We need the cover between a robot's round base and the upright housing of its tank. Origin: robot's axis, at the cover's lower rim; x right, y forward, z up, mm.

The base is 500 across. The housing has 3 mm walls and stands on your part at z 106. There it is 339 wide, from y −184 to 126, with 12 mm chamfered corners, and its walls lean in by 1.3 degrees as they rise. Under its rear grille the seam dips to z 74 over x ±114. A tank of 316 × 289 must pass down inside.

Four M4-threaded pillars end at (±188, ±128), z 13. At x ±70, z 126, screws clamp the housing's front to steel angles 2.9 mm behind its wall; fill that gap.

An emergency stop (22 mm panel type, 47 mm disc, 42 mm deep behind) must be easy to hit from the rear. Disinfectant runs down the housing and must stay outside. 2,000 a year.

The outline has to flow from a circle to a chamfered rectangle, a double-curved skin that suits moulding. I use ABS, 3 mm thick.

At the top the housing stands on a ledge that reaches 2.6 mm beyond it at the rear corners and up to 4.9 mm in the middle of the front. Inside the housing's wall an upstand rises 12 mm, 0.4 mm clear of it, so what runs down drips outside. Across the rear dip a 7 mm sill goes on with that job, and the dip is where the liquid leaves.

Two tabs, 24 mm wide at the foot, grow from the upstand into the gap behind the front screws. Their 5 mm slots open upward, so they need no slide in the mould.

The stop button sits in a 48 mm dish at the rear, facing 40 degrees upward, toward a hand that comes down on it. Its hole slants across the mould's draw, so it is drilled in a jig. Four deep wells sink the M4 screws down to the pillars. Their mouths lie in the way of what runs off the ledge: an open well would fill more than 20 mm deep, and a dry screw head alone would let disinfectant seep through its 4.5 mm hole. So I close each well with a silicone plug, 9.5 mm across and 8 mm long, pressed in down to the lower lip of its mouth. There it is at least 0.5 mm wider than the bore, and the liquid runs off over the lip. A hook pulls it out when the screw must be reached.

CAD program (CadQuery, mm):

```python
"""Shoulder. Here z = 0 is the floor: the cover's lower rim, the brief's z 0, lies at z = 324."""

import math
import cadquery as cq

WALL = 3  # this cover and the housing
THIN = 2.5  # small mouldings
DRAFT = 1
PIN_DRAFT = 0.6
SEAM = 0.4
R = 250
LIGHT_H = 12
SHELL_BORE, SHELL_BOSS = 8.4, 13.4
BAND_Z = (270, 312)
BUTTON_HOLE = 22.5  # IEC 60947-5-1, 22 mm panel hole
SHOULDER_Z = (BAND_Z[1] + LIGHT_H, 430)
SHOULDER_ROWS = [(324, 1), (337, 0.92), (350, 0.76), (363, 0.58), (376, 0.4), (389, 0.25), (402, 0.13), (416, 0.05), (430, 0.02)]
SHOULDER_SCREWS = [(x, y) for x in (-188, 188) for y in (-128, 128)]  # a silicone plug, 9.5 x 8, closes the well over each
DIP_Z, DIP_X, DIP_FLANK, DIP_R = 398, 114, 31, 20  # the seam dips under the grille
RIM_STEP = 2.5  # the housing stands on a ledge of the shoulder, which reaches out at least this far
UPSTAND, UPSTAND_TOP, SILL_H = (WALL + SEAM, WALL + SEAM + THIN), 442, 7  # its two faces in from the housing's outside, its top, its height in the dip
STOP_AT, STOP_TILT, STOP_DISH = (0, -223, 353), 40, 48
HOUSING_Z = (DIP_Z, 720)
HOUSING_PLAN = (170, -185, 127)  # half width, rear and front at its foot
HOUSING_DRAFT = 1.3
HOUSING_CHAMFER = 12
BRACKET_TOP = 460
BRACKET_TAP = (0, 450)
HOUSING_SCREWS, SCREW_TAB = [(x, BRACKET_TAP[1]) for x in (-70, 70)], 24  # each clamps a slotted tab of the shoulder too; pushed, the housing leans on the tank
PILLAR_L = 60  # length
PLATE_T = 4  # the plate that the pillars stand on
ROOF_Z = (BAND_Z[0] + WALL, BAND_Z[0] + WALL + PLATE_T)
TRAY_TOP = 390


def tan(degrees):
    return math.tan(math.radians(degrees))


def pins(spots, d, start, end, draft=0, on="XY"):
    """A round boss or hole at each spot, d across at start and narrowing by the draft angle toward end."""
    length = end - start
    if draft:
        pin = cq.Solid.makeCone(d / 2, d / 2 - length * tan(draft), length)
    else:
        pin = cq.Solid.makeCylinder(d / 2, length)
    return cq.Workplane(on).workplane(offset=start).pushPoints(spots).eachpoint(lambda loc: pin.moved(loc), True).combine()


def fork(on, spots, width, length, depth):
    """A slot up from each spot, round at its foot and opening by twice the draft angle."""
    half, mouth = width / 2, width / 2 + length * tan(2 * DRAFT)
    slots = cq.Workplane(on)
    for x, y in spots:
        slots = (
            slots.moveTo(x + half, y)
            .lineTo(x + mouth, y + length)
            .lineTo(x - mouth, y + length)
            .lineTo(x - half, y)
            .threePointArc((x, y - half), (x + half, y))
            .close()
        )
    return slots.extrude(depth)


AXIS = [(0, 0)]


def housing_corners(z, inset=0):
    """The eight corners of the housing's plan at height z."""
    shift = inset + (z - HOUSING_Z[0]) * tan(HOUSING_DRAFT)
    x, rear, front = HOUSING_PLAN[0] - shift, HOUSING_PLAN[1] + shift, HOUSING_PLAN[2] - shift
    c = HOUSING_CHAMFER - min(inset, 2 * WALL) * (2 - math.sqrt(2))
    return [cq.Vector(*p, z) for p in ((x - c, rear), (x, rear + c), (x, front - c), (x - c, front), (c - x, front), (-x, front - c), (-x, rear + c), (c - x, rear))]


FRONT_WALL = cq.Plane((0, HOUSING_PLAN[2] + HOUSING_Z[0] * tan(HOUSING_DRAFT), 0), (-1, 0, 0), (0, 1, tan(HOUSING_DRAFT)))  # lies in the housing's front face


def housing_rings(*rings):
    """A solid through the housing's plan at each (height, inset)."""
    sections = [housing_corners(z, inset) for z, inset in rings]
    outlines = [sections[0], sections[-1]]
    for low, high in zip(sections, sections[1:]):
        outlines += [[low[k - 1], low[k], high[k], high[k - 1]] for k in range(8)]
    faces = [cq.Face.makeFromWires(cq.Wire.makePolygon(points, close=True)) for points in outlines]
    return cq.Workplane(obj=cq.Solid.makeSolid(cq.Shell.makeShell(faces)))


def dip(grow):
    """The room over the seam's dip, grown all round, through the rear wall."""
    low, x, rise = DIP_Z - grow, DIP_X + grow * tan(45 - DIP_FLANK / 2), 50
    return (
        cq.Workplane("XZ", origin=(0, -100, 0))
        .polyline([(-x - rise * tan(DIP_FLANK), low + rise), (-x, low), (x, low), (x + rise * tan(DIP_FLANK), low + rise)])
        .close()
        .extrude(R)
        .edges("|Y")
        .edges("<Z")
        .fillet(DIP_R + grow)
    )


def shoulder_section(row, inset):
    """Eight arcs between the housing's outline and the base's circle, inset square to the sloping skin."""
    z, share = SHOULDER_ROWS[row]
    (z0, s0), (z1, s1) = SHOULDER_ROWS[max(row - 1, 0)], SHOULDER_ROWS[min(row + 1, len(SHOULDER_ROWS) - 1)]
    rings = [[cq.Vector(p.x, p.y, 0) for p in housing_corners(SHOULDER_Z[1], k - RIM_STEP)] for k in (0, inset)]
    points = []
    for k in range(16):
        skin, inner = [(ring[k // 2] + ring[(k + 1) // 2 % 8]) * 0.5 for ring in rings]
        out, slope = skin.normalized(), (R - skin.Length) * (s0 - s1) / (z1 - z0)
        points.append(inner * (1 - share) + out * ((R - inset) * share - inset * (math.hypot(1, slope) - 1)) + cq.Vector(0, 0, z))
    return cq.Wire.assembleEdges([cq.Edge.makeThreePointArc(points[k], points[k + 1], points[(k + 2) % 16]) for k in range(0, 16, 2)])


STOP_PLANE = cq.Plane(STOP_AT, (1, 0, 0), (0, -math.cos(math.radians(STOP_TILT)), math.sin(math.radians(STOP_TILT))))


def shoulder_body(inset):
    """The shoulder as a solid up to its ledge, with the dip under the grille and the stop button's dish."""
    body = cq.Workplane(obj=cq.Solid.makeLoft([shoulder_section(row, inset) for row in range(len(SHOULDER_ROWS))]))
    if inset:
        body = body.cut(cq.Workplane("XY", origin=(0, 0, SHOULDER_Z[1] - inset)).box(2 * R, 2 * R, R, centered=(True, True, False)))
    return body.cut(dip(inset)).cut(pins(AXIS, STOP_DISH + inset, -inset, 14, -90 + STOP_TILT - 2, STOP_PLANE))


def shoulder_bores(grow):
    return pins(SHOULDER_SCREWS, SHELL_BORE + 2 * grow, ROOF_Z[1] + PILLAR_L + WALL - grow, SHOULDER_Z[1], -PIN_DRAFT)


def shoulder_opening():
    """Inside the upstand; the tank passes it."""
    return housing_rings((TRAY_TOP, UPSTAND[1]), (BRACKET_TOP + 5, UPSTAND[1]))


drilled = True

seat, ledge = ROOF_Z[1] + PILLAR_L, SHOULDER_Z[1]
bosses = pins(SHOULDER_SCREWS, SHELL_BOSS, seat, DIP_Z, -PIN_DRAFT).intersect(shoulder_body(WALL / 2))

tabs = cq.Workplane(FRONT_WALL).workplane(offset=-WALL)  # they fill the gap between the housing and its brackets
tab_h = BRACKET_TOP - ledge + 1
foot, top = SCREW_TAB / 2, SCREW_TAB / 2 - tab_h * tan(2 * DRAFT)
for x, _ in HOUSING_SCREWS:
    tabs = tabs.polyline([(x - foot, ledge - 1), (x + foot, ledge - 1), (x + top, ledge - 1 + tab_h), (x - top, ledge - 1 + tab_h)]).close()
tabs = tabs.extrude(-2 * WALL)

upstand = (
    housing_rings((DIP_Z - 1, UPSTAND[0]), (UPSTAND_TOP - 2, UPSTAND[0]), (UPSTAND_TOP, UPSTAND[0] + 0.8))
    .cut(dip(-SILL_H))
    .union(tabs)
    .cut(fork(FRONT_WALL, HOUSING_SCREWS, 5, BRACKET_TOP - ledge, -4 * WALL))
)

shoulder = (
    shoulder_body(0)
    .union(upstand)
    .cut(shoulder_body(WALL))
    .union(bosses)
    .cut(shoulder_opening())
    .cut(shoulder_bores(0))
    .cut(pins(SHOULDER_SCREWS, 4.5, seat, seat + WALL))
)
if drilled:
    shoulder = shoulder.cut(pins(AXIS, BUTTON_HOLE, -WALL - 1, 1, on=STOP_PLANE))

result = shoulder
```
